From this piece the whole moving part of a ride simulator hangs and turns. Take the vertical turning axis as datum. Below sits a bearing of 210 mm outside diameter, with twelve M8 screws on a 187 mm circle; its inner ring, inside 147 mm, must turn freely. Above sits a reducer with a 110 mm pilot 13 mm long, a 147 mm flange and eight M6 screws on 135 mm. A hub joins the two, so both seats must be in line, and it centres the bearing. Two legs meet it on faces 280 mm wide, square to lines 29° either side of straight back; these lines cross 112 mm in front of the axis, and the faces lie 265 mm along them. On top, a 4 mm wall, bent to 5 mm inside, is welded along the front and side edges, and a 12 mm plate along each leg face; the legs are bolted to these plates. Two stop lugs hang below, centred 60 mm aside and 145 mm forward. Load: 4 kN down, 1 kN m of tilt, 900 N m of torque. Twelve a year.

Alignment decides this part. I cut the outline from 20 mm S235, weld it into its surroundings, and only then mill both seats, so that weld distortion is machined away. One set-up cuts the reducer's bore and the bearing's recess.

Below, a recess 210.15 mm across and 3.5 mm deep takes the bearing. Its 0.15 mm of play lets the hub centre the ring before the screws are tightened. A further 1 mm of relief, 160 mm across, keeps the inner ring free. Above, a 1.5 mm skim gives the reducer a flat seat round its 110 mm bore.

That leaves 15 mm between the seats: enough for the 13 mm pilot, and for M8 and M6 threads straight through. The outline follows the two leg faces and runs forward to 180 mm from the axis, which puts solid plate above both stop lugs. One more M6 hole takes an earth screw.

The model, in CadQuery:

```python
"""Head floor."""

import math
import cadquery as cq

PLATE = 4
PLATE_BEND = 5  # inner radius
LEG_ANGLE = 29  # from straight back
LEG_W = 280
LEG_APEX = -112  # y at which the legs' middle planes meet
JOINT = 265  # from there along a leg's middle plane to its face
SEAT_PLATE, SKIM, RING_SEAT = 20, 1.5, 3.5
SEAT_T = SEAT_PLATE - SKIM - RING_SEAT


class Ring:
    """A bolted crossed roller bearing, and the recess over its inner ring."""

    def __init__(self, od, outer_pcd, relief):
        self.od = od
        self.outer_pcd = outer_pcd
        self.relief = relief


YAW_RING = Ring(od=210, outer_pcd=187, relief=160)
RING_BOLTS = 12
RING_PLAY = 0.15
GEAR_PILOT = 110
GEAR_FLANGE = 147
GEAR_PCD = 135
GEAR_BOLTS = 8
HEAD_EARTH = (-125, -60)


def sin(a):
    return math.sin(math.radians(a))


def cos(a):
    return math.cos(math.radians(a))


def polar(r, a):
    return r * cos(a), r * sin(a)


def circle_of(pcd, count, start=0):
    return [polar(pcd / 2, start + 360 * k / count) for k in range(count)]


def outer_holes(ring):
    return circle_of(ring.outer_pcd, RING_BOLTS, 15)


GEAR_HOLES = circle_of(GEAR_PCD, GEAR_BOLTS, 22.5)


def head_point(u, v, s=1):
    return s * (u * sin(LEG_ANGLE) - v * cos(LEG_ANGLE)), LEG_APEX + u * cos(LEG_ANGLE) + v * sin(LEG_ANGLE)


def drive_seat(ring):
    """One set-up cuts the reducer's bore and the recess that pilots the bearing's outer ring. The ring's screws are tightened last, once the hub has centred it within its play."""
    seat_r = (ring.od + RING_PLAY) / 2
    flange_r = GEAR_FLANGE / 2 + 0.5
    profile = [
        (0, -RING_SEAT),
        (seat_r, -RING_SEAT),
        (seat_r, 0),
        (ring.relief / 2, 0),
        (ring.relief / 2, 1),
        (GEAR_PILOT / 2, 1),
        (GEAR_PILOT / 2, SEAT_T - 0.5),
        (GEAR_PILOT / 2 + 0.5, SEAT_T),
        (flange_r, SEAT_T),
        (flange_r, SEAT_T + SKIM),
        (0, SEAT_T + SKIM),
    ]
    return cq.Workplane("XZ").polyline(profile).close().revolve(360, (0, 0), (0, 1))


def make_head_floor():
    half = [(0, -LEG_W / 2), (JOINT, -LEG_W / 2), (JOINT, LEG_W / 2)]
    corners = [head_point(*p) for p in half] + [head_point(*p, -1) for p in half[::-1]]
    return (
        cq.Workplane("XY", origin=(0, 0, -RING_SEAT))
        .polyline(corners)
        .close()
        .pushPoints([HEAD_EARTH])
        .circle(6 / 2)
        .pushPoints(outer_holes(YAW_RING))
        .circle(8 / 2)
        .pushPoints(GEAR_HOLES)
        .circle(6 / 2)
        .extrude(SEAT_PLATE)
        .edges("|Z")
        .edges("<Y")
        .fillet(PLATE_BEND + PLATE)
        .cut(drive_seat(YAW_RING))
    )


result = make_head_floor()
```
